A blade holder slides 48 mm back and forth at 50 Hz through a steel sleeve, which also turns it to steer the blade. Between them we need a bush that runs without oil, because oil would mark the foam. It should be in two equal halves, and this is one of them.

Measure from the sleeve's front face, backwards. The sleeve's bore is 26 mm, 58 mm deep; its nose is 34 mm outside. An M5 set screw comes through its wall at 14 mm. The holder is 12 x 17 mm in section, with its corners turned to 18 mm diameter, and hard anodised. At the front of its stroke only 18 mm of it stays in the bush.

The side load is 10 N. The bush warms to 70 °C. Air at 0.2 bar comes from behind and should leave through the bush with any foam crumbs. Worn halves must come out at the front. 960 halves a year.

Running dry at this speed calls for carbon-filled PTFE. The rod is turned to 25.96 mm with a 34 mm flange, 3 mm thick, that stops against the sleeve's nose and gives a grip for drawing it out. It is then milled down to a half. That opens the channel, so an end mill can cut its sharp corners.

The pair leaves 12.2 by 17.2 mm for the holder. Steel holds the bush from outside, so it swells inward: about 14 mm of PTFE across the narrow way, 50 degrees warmer, takes some 0.07 mm of the 0.2 mm play.

Two flutes, 3 by 1.2 mm, run along the channel's floor for air and crumbs. Between them 6.2 mm of floor carries the holder's flat, which is 5.9 mm wide: 10 / (5.9 x 18) = 0.09 MPa at worst.

Shallow dimples on the split line let one set screw key both halves.

The part in build123d (millimetres):

```python
"""Square bush. One half, of carbon-filled PTFE, which runs dry; air and dust leave by two flutes. A set screw keys both halves, and they draw out at the nose.
z points to the front, and the sleeve's front face is at z = 114"""

from collections import namedtuple
from math import radians, tan
from build123d import *

X = Vector(1, 0, 0)
Z = Vector(0, 0, 1)
MID, MIN, MAX = Align.CENTER, Align.MIN, Align.MAX
UP, DOWN = (MID, MID, MIN), (MID, MID, MAX)
CUT = Mode.SUBTRACT
BOTH = (-1, 1)
PITCH = {3: 0.5, 4: 0.7, 5: 0.8, 6: 1, 8: 1.25, 10: 1.5, 12: 1.75, 14: 2, 16: 2}
LEAD_IN = 0.5  # chamfer at seats, spigots and shaft ends
PLAY = 0.04  # running and sliding fits, off the shaft
Holes = namedtuple("Holes", "kind d depth points out through pitch head sink", defaults=(Z, True, None, None, None))


def grid(xs, ys, zs):
    return tuple((x, y, z) for x in xs for y in ys for z in zs)


def pair(half, middle=0):
    return (middle - half, middle + half)


def blind(kind, d, depth, points, out=Z, **more):
    return Holes(kind, d, depth, points, out, False, **more)


def pitch_of(holes):
    return holes.pitch or PITCH[holes.d]


def pilot_of(holes):
    """Diameter and depth of the drill that goes ahead of a tap or reamer."""
    if holes.kind == "tap":
        return round(holes.d - pitch_of(holes) + 0.01, 1), holes.depth + 3 * pitch_of(holes)
    return round(holes.d - 0.2, 1), holes.depth + 1


BOX_X = (-213, 77)
LINER_X = (-266, -58)
HOLDER_W = 17
HOLDER_H = 12
NOSE_X = -330


def facing(point, out):
    """A place whose z axis points out of a face."""
    return Plane(origin=point, z_dir=out).location


def drill(*sets):
    """Cuts sets of holes into the part that is being built."""
    for holes in sets:
        with Locations(*[facing(point, holes.out) for point in holes.points]):
            Cylinder(holes.d / 2, holes.depth, align=DOWN, mode=CUT)
            if holes.kind in ("tap", "ream") and not holes.through:
                d, depth = pilot_of(holes)
                Cylinder(d / 2, depth, align=DOWN, mode=CUT)
            if holes.head:
                Cylinder(holes.head[0] / 2, holes.head[1], align=DOWN, mode=CUT)
            if holes.sink:
                Cone(holes.d / 2, holes.sink / 2, (holes.sink - holes.d) / 2, align=DOWN, mode=CUT)


def stepped(steps, inside=False, edge=LEAD_IN, square=()):
    """The (radius, z) outline of steps (d, from, to), with a chamfer on each edge that stands out, but for the shoulders whose z is in `square`."""
    way, line = (-1 if inside else 1), []
    for k, (d, start, end) in enumerate(steps):
        for z, other, inward in ((start, k - 1, 1), (end, k + 1, -1)):
            proud = not 0 <= other < len(steps) or way * (d - steps[other][0]) > 2 * edge
            corner = [(d / 2 - way * edge, z), (d / 2, z + inward * edge)] if proud and edge and d and z not in square else [(d / 2, z)]
            line += corner[::inward]
    return line


Turned = namedtuple("Turned", "outside inside grooves inner_grooves square", defaults=((), (), (), ()))


def turn(shape, edge=LEAD_IN):
    """Revolves a turned shape about z, into the part that is being built."""
    outside = stepped(shape.outside, edge=edge, square=shape.square)
    inside = stepped(shape.inside, True, edge) if shape.inside else [(0, outside[0][1]), (0, outside[-1][1])]
    with BuildSketch(Plane.XZ) as half:
        Polygon(*outside, *inside[::-1], align=None)
        reach = max(r for r, _ in outside)
        for d, start, end in shape.grooves:
            with Locations((d / 2, start)):
                Rectangle(reach, end - start, align=MIN, mode=CUT)
        for d, start, end in shape.inner_grooves:
            with Locations((0, start)):
                Rectangle(d / 2, end - start, align=MIN, mode=CUT)
    revolve(half.sketch, Axis.Z)


def block(xs, ys, zs, mode=Mode.ADD):
    """A box between two values on each axis."""
    with Locations((min(xs), min(ys), min(zs))):
        Box(abs(xs[1] - xs[0]), abs(ys[1] - ys[0]), abs(zs[1] - zs[0]), align=MIN, mode=mode)


NOSE_Z = BOX_X[0] - NOSE_X
NOSE_D = 34
CUP_FLOOR = BOX_X[0] - LINER_X[0] + 3
BUSH_D, BUSH_FLANGE_Z, BUSH_PLAY, BUSH_SCREW_Z = 26, NOSE_Z - 3, 0.2, 100  # in its steel sleeve the warm bush swells inward
BUSH = Turned([(BUSH_D - PLAY, CUP_FLOOR, BUSH_FLANGE_Z), (NOSE_D, BUSH_FLANGE_Z, NOSE_Z)])
BUSH_HOLE, FLUTE_W, FLUTE_DEPTH = (HOLDER_H + BUSH_PLAY, HOLDER_W + BUSH_PLAY), 3, 1.2
FLUTE_X = pair((BUSH_HOLE[0] - FLUTE_W) / 2)
DIMPLE_D, DIMPLE_DEPTH = 5.1, 1.6
BUSH_DIMPLES = [blind("drill", DIMPLE_D, DIMPLE_DEPTH, [(end * BUSH_D / 2, 0, BUSH_SCREW_Z)], end * X) for end in BOTH]

with BuildPart() as bush:
    turn(BUSH)
    drill(*BUSH_DIMPLES)
    with Locations(*[facing((end * (BUSH_D / 2 - DIMPLE_DEPTH), 0, BUSH_SCREW_Z), -end * X) for end in BOTH]):
        Cone(DIMPLE_D / 2, 0, DIMPLE_D / 2 / tan(radians(59)), align=UP, mode=CUT)
    block(pair(NOSE_D), (0, NOSE_D), (0, NOSE_Z), CUT)
    Box(*BUSH_HOLE, NOSE_Z, align=UP, mode=CUT)
    with Locations(*grid(FLUTE_X, [0], [0])):
        Box(FLUTE_W, BUSH_HOLE[1] + 2 * FLUTE_DEPTH, NOSE_Z, align=UP, mode=CUT)

result = bush.part
```
